This is the fixed outer member of a crane's telescoping boom. Distances run forward from the knuckle pivot; heights are from the member's own centre line, 102 mm above that pivot.

A 60 × 120 mm steel tube slides inside. Its tail moves from −66 to 534 mm. It runs on plastic bearings nominally 4.7 mm thick, shimmed or milled to suit the tubes, flush with the front end, on all four sides. The lower one is 100 mm long and carries the inner tube by its corners. Each locates by two 17.9 mm pegs, 22 and 46 mm from that end. Four more bearings ride on the inner tube's tail and slide along this member's inside, up to 634 mm: across the roof, and along the middle 42 mm of sides and floor. Welded side cheeks, 80 mm apart inside, end at 250 mm. A welded steel collar, 10 mm thick and 25 mm deep below the floor, hoops the front end. Keep between −69 and 897 mm: fully folded, the knuckle cylinder's rod passes close behind the floor's rear edge, and with the boom closed, the clip of a pin through the inner tube reaches back to 898 mm.

Fixings: a length sensor on the right at 740 ± 52 mm, height 0, M6; a tilt switch on the right at 400 ± 27 mm, height 35, M5; a hose clamp on the left at 760 mm, height −40, M6.

Bending reaches 10 kN m at the cheeks' end, and the front bearing presses down with 34 kN. 120 a year.

Stock hollow section suits a straight sliding guide, so this is 80 × 140 × 5 mm tube in S355, sawn and drilled in a jig. Its inside, 70 × 130 mm, leaves 5 mm round the inner tube: 4.7 for the bearings and 0.3 for play. Stock tube can differ by more than that 0.3, so the bearings are shimmed or milled to keep it. The 80 mm width also fits the cheeks.

Such tube comes with a weld bead along its inside, often 1 mm high or more. The tail's bearings have only 0.3 mm, so they could jam on it. So the bead is ground off flush over the full length once the tube is sawn, with a long-necked grinder that reaches 480 mm in from each end. At most 0.1 mm may stay proud, which leaves the bearings 0.2. Tube that the mill supplies with its inside bead removed to that limit needs no grinding. The model shows the inside in this finished state.

At 10 kN m the section sees about 135 MPa, well under half its yield.

The front bearing's 34 kN enter the floor near the side walls: 17 kN a side, about 11.5 mm from the wall's middle. The 5 mm floor with its peg holes could yield under that alone, so it needs the collar. Were the collar's lower bar, 10 mm thick and 24 mm deep, to take it all, it would see about 200 MPa.

The tube runs from −66 to 894 mm. Its tail is flush with the inner tube when closed. At full stroke 360 mm of overlap remain, which keeps the forces on the bearings down.

Near the front, 18 mm holes go through all four walls at 848 and 872 mm. The bearings' pegs sit in them, so no screw heads stand in the sliding way. The sensor, switch and clamp screw into holes tapped in the 5 mm wall. Both sawn ends are deburred.

The part in build123d (millimetres):

```python
"""Outer boom."""

from build123d import *

OUTER_W = 80
OUTER_H = 140
OUTER_WALL = 5  # the weld bead inside is ground off over the full length, to 0.1 proud at most: bearings slide there
OUTER_TAIL = -66
OUTER_MOUTH = 894
PEG_D = 18
PEG_YS = (22, 46)
REEL_Y, REEL_EARS = 740, 52
BOOM_SWITCH_AT = (400, 35)
INCLINOMETER_EARS = 27
BOOM_CLAMP = (760, -40)
EDGE_BREAK = 0.3  # at 45 degrees, on the edges of both sawn ends
CUT = Mode.SUBTRACT


def rod(d, a, b, mode=Mode.ADD):
    way = Vector(b) - Vector(a)
    with Locations(Plane(a, z_dir=way)):
        Cylinder(d / 2, way.length, align=(Align.CENTER, Align.CENTER, Align.MIN), mode=mode)


def upright(d, z0, z1, places=((0, 0),), mode=Mode.ADD):
    with Locations(*[(x, y, (z0 + z1) / 2) for x, y in places]):
        Cylinder(d / 2, abs(z1 - z0), mode=mode)


def across(d, width, y=0, z=0, mode=Mode.ADD):
    rod(d, (-width / 2, y, z), (width / 2, y, z), mode)


def tube(w, h, wall, y0, y1):
    """Cold-formed hollow section along y, w wide and h high, with its sawn ends deburred."""
    with BuildSketch(Plane.XZ.offset(-y1)) as section:
        RectangleRounded(w, h, 2 * wall)
        RectangleRounded(w - 2 * wall, h - 2 * wall, wall, mode=CUT)
    ends = extrude(section.sketch, y1 - y0).faces().filter_by(Axis.Y)
    chamfer(ends.edges(), EDGE_BREAK)


def pair(at, apart, upright_pair=False):
    return [(at[0], at[1] + s * apart) if upright_pair else (at[0] + s * apart, at[1]) for s in (-1, 1)]


def peg_holes(w, h, ys):
    for y in ys:
        across(PEG_D, w, y, mode=CUT)
        upright(PEG_D, -h, h, [(0, y)], CUT)


with BuildPart() as part:
    tube(OUTER_W, OUTER_H, OUTER_WALL, OUTER_TAIL, OUTER_MOUTH)
    peg_holes(OUTER_W, OUTER_H, [OUTER_MOUTH - y for y in PEG_YS])
    for s in (-1, 1):
        rod(6, (0, REEL_Y + s * REEL_EARS, 0), (OUTER_W, REEL_Y + s * REEL_EARS, 0), CUT)
    for at in pair(BOOM_SWITCH_AT, INCLINOMETER_EARS):
        rod(5, (0, *at), (OUTER_W, *at), CUT)
    rod(6, (0, *BOOM_CLAMP), (-OUTER_W, *BOOM_CLAMP), CUT)

result = part.part
```
